- Centre of a landing wheel on a 1,400 kg aircraft. It joins two taper roller bearings to a split rim.
- Datum: the wheel's mid-plane, on the axle's axis.
- Bearing cups: 47 mm outside, 15 mm wide, from 23 to 38 mm on each side of the datum.
- A fixed sleeve and shim, up to 35 mm across, lie between the bearings. The hub turns round them.
- Rim halves: webs 4 mm thick with a 56 mm bore. Their inner faces lie 3 mm to each side of the datum. Six M6 bolts on a 72 mm circle clamp them.
- The smaller rim leaves a space of 94 mm diameter between its webs.
- Load: 13.7 kN radial in a hard landing. Brake torque goes straight into the rim.
- Rain, -30 to +40 °C.
- 48 a year, four on each aircraft.

The hub has to hold two bearings in line and give the rim halves something to clamp on. I turn it from 6061-T6 bar. The two cups share 13.7 kN, and 6.9 kN on 47 by 15 mm is only about 10 MPa, so aluminium is enough and saves mass.

The seats are 46.95 mm, which grips the cups by 0.05 mm. Between them the bore drops to 42 mm. That leaves a shoulder of about 2.5 mm behind each cup for side thrust, and 3.5 mm of room round the shim.

Outside, the barrel is 55.94 mm, so the rim halves slide on and are centred. The wall over the cups is 4.5 mm. A flange 6 mm thick fills the gap between the webs. At 86 mm diameter it carries the six 6.6 mm holes and stays 4 mm clear of the smaller rim. Both ends are alike, so the hub cannot be fitted the wrong way round.

CAD program (CadQuery, mm):

```python
"""Wheel hub."""

import cadquery as cq

CLEAR = {3: 3.4, 4: 4.5, 5: 5.5, 6: 6.6, 8: 9, 10: 11, 12: 13.5}
BEARING = (25, 47, 15)
HUB = 76
HUB_D = 56
TIE_BOLTS = 36
RUN = 0.06  # play of a running fit
BEARING_GRIP = 0.05

end, seat, r = HUB / 2, (BEARING[1] - BEARING_GRIP) / 2, (HUB_D - RUN) / 2
half = [(43, 3), (r, 3), (r, end - 0.5), (r - 0.5, end), (seat + 0.5, end), (seat, end - 0.5), (seat, end - BEARING[2]), (21, end - BEARING[2])]

result = (
    cq.Workplane("XZ")
    .polyline(half + [(a, -z) for a, z in reversed(half)])
    .close()
    .revolve(360, (0, 0), (0, 1))
    .copyWorkplane(cq.Workplane("XY", origin=(0, 0, 3)))
    .polarArray(TIE_BOLTS, 0, 360, 6)
    .hole(CLEAR[6])
)
```
